This is the axle of an ankle hinge in a powered brace, put in from outside through a nylon dome with a flat face 12 mm across and an 8 mm hole. Measured inward from that face, a bronze bush of 8 mm bore, pressed into the swinging plate, lies from 7.5 to 12 mm, and a steel nut, tapped M5, from 12.1 to 17.5 with the wearer's ankle bone just beyond. Each hinge carries up to 880 N across the axle and swings through 40° at up to 300°/s, dry and exposed to sweat; the dome's plastic must not be clamped, the other leg passes close outside so the head may stand out by 4 mm at most, and 24 are needed a year.

The axle has to tighten on the nut and not on the dome, which makes it a shoulder screw. I turn it from stainless 303, with journal, shoulder and thread in one chucking so that they run true.

The journal is 7.95 mm for a running fit in the bush and 12.5 mm long. The nut lies 12.1 mm deep, so when the journal lands on it, the head has 12.5 - 12.1 = 0.4 mm of play over the dome. A sintered dome that comes out 0.3 mm too thick still leaves 0.1 mm; a journal of 12.1 mm would have no play, and would clamp it. The head stands out by 0.4 + 2.6 = 3 mm. The M5 end is 5.4 mm long and stops flush with the nut.

A relief of 3.9 mm beside the shoulder lets the thread run out, and is the weakest section. About 500 N of the load goes to the nut, so it sees 500 / 11.9 = 42 MPa in shear. The tightened shoulder keeps bending off it, so the thread needs locker.

The head is 11 mm wide, to stay within the 12 mm flat, and 2.6 mm high with a sloped rim. It takes a 4 mm hexagon key.

The part in FreeCAD (millimetres):

```python
"""Pivot screw. A shoulder screw: its shoulder is the journal, and tightens on the pivot nut, so that no plastic is clamped."""

import math

import FreeCAD as App
import Part
from FreeCAD import Vector

BOSS_TOP = 12
END_FLOAT = 0.1
HEAD_PLAY = 0.4  # over the dome, which may come out 0.3 too thick
JOURNAL_D = 8
RUN_FIT = 0.05
PIVOT_HEAD_D, PIVOT_HEAD_H, PIVOT_HEAD_RIM, PIVOT_KEY, PIVOT_KEY_DEPTH = 11, 2.6, 0.8, 4, 2.5
PIVOT_RELIEF_D = 3.9
PIVOT_RELIEF = 1.2
PIVOT_SEAT = 3.7
FLANGE_T = 1.8
SCREW_D = 5
EDGE = 0.3  # lead-in chamfers


def turned(points):
    """A half section (radius, z) for revolving about z."""
    return Part.Face(Part.makePolygon([Vector(r, 0, z) for r, z in points + points[:1]]))


PIVOT_SHOULDER = BOSS_TOP + END_FLOAT + HEAD_PLAY
PIVOT_THREAD = PIVOT_SEAT + FLANGE_T - END_FLOAT
PIVOT_TOP_D = PIVOT_KEY + 2.5
PIVOT_SOCKET = (PIVOT_KEY + 0.1, PIVOT_KEY_DEPTH + 0.7)  # the drilled hole, with room for the broach's chips

journal, tip, (pilot, depth) = (JOURNAL_D - RUN_FIT) / 2, -PIVOT_SHOULDER - PIVOT_THREAD, PIVOT_SOCKET
screw = turned([(0, PIVOT_HEAD_H - depth - 0.3 * pilot), (pilot / 2, PIVOT_HEAD_H - depth), (pilot / 2, PIVOT_HEAD_H), (PIVOT_TOP_D / 2, PIVOT_HEAD_H),
                (PIVOT_HEAD_D / 2, PIVOT_HEAD_RIM), (PIVOT_HEAD_D / 2, 0), (journal, 0), (journal, EDGE - PIVOT_SHOULDER), (journal - EDGE, -PIVOT_SHOULDER),
                (PIVOT_RELIEF_D / 2, -PIVOT_SHOULDER), (PIVOT_RELIEF_D / 2, -PIVOT_SHOULDER - PIVOT_RELIEF), (SCREW_D / 2, -PIVOT_SHOULDER - PIVOT_RELIEF),
                (SCREW_D / 2, tip + 2 * EDGE), (SCREW_D / 2 - 2 * EDGE, tip), (0, tip)]).revolve(Vector(0, 0, 0), Vector(0, 0, 1), 360)

corner = PIVOT_KEY / 2 / math.cos(math.pi / 6)
hexagon = [Vector(corner * math.cos(i * math.pi / 3), corner * math.sin(i * math.pi / 3), PIVOT_HEAD_H) for i in range(6)]
key = Part.Face(Part.makePolygon(hexagon + hexagon[:1])).extrude(Vector(0, 0, -PIVOT_KEY_DEPTH))
screw = screw.cut(key)

result = screw
Part.show(result)
```
